Design the closure for the electronics pocket of a forearm cuff. The pocket's opening is 52.8 x 23.8 mm and faces the arm; around it runs a flat rim, and the closure may fill 55.6 x 26.6 mm. Only 0.9 mm lies between that rim and the silicone on the wearer's arm, which presses against the closure in use. Two cable bundles, up to 4 mm wide, leave the pocket across its long sides, both 23.6 mm from the middle toward the same end. Sweat must stay out, yet the pocket is opened for service; 100 a year.

With 0.9 mm of height there is no room for screw heads or a moulded rim, so the lid is a flat sheet set in sealant, which can be cut for service. It is laser-cut from 0.5 mm aluminium 5052 and anodised. That leaves 0.1 mm for the sealant and 0.3 mm to the silicone.

The outline is 55.2 x 26.2 mm, so it laps the rim by 1.2 mm all round, with 0.2 mm of play at the edge. Corners have a 2.2 mm radius.

Two round-ended notches, 4.4 mm wide and 5.6 mm deep, lie opposite each other on the long sides, 23.6 mm from the middle. They reach 4.4 mm into the pocket's opening, so the cables pass without being pinched and are potted there.

The part in build123d (millimetres):

```python
"""Box lid. The leads of cells and switch are potted in its two notches."""

from build123d import *

LID_T = 0.5
LID_LAP = 1.2
LID_NOTCH_X = -23.6
LID_NOTCH = (4.4, 5.6)
BOX_SIZE = (56, 27, 10.5)
BOX_POCKET = (BOX_SIZE[0] - 3.2, BOX_SIZE[1] - 3.2)
SUB = Mode.SUBTRACT


def lid_outline(pocket, play=0.0):
    with BuildSketch() as sketch:
        RectangleRounded(*[side + 2 * (LID_LAP + play) for side in pocket], 1 + LID_LAP + play)
    return sketch.sketch


with BuildPart() as part:
    with BuildSketch():
        add(lid_outline(BOX_POCKET))
        with Locations(*[(LID_NOTCH_X, s * (BOX_POCKET[1] / 2 + LID_LAP)) for s in (-1, 1)]):
            SlotOverall(2 * LID_NOTCH[1], LID_NOTCH[0], rotation=90, mode=SUB)
    extrude(amount=LID_T)

result = part.part
```
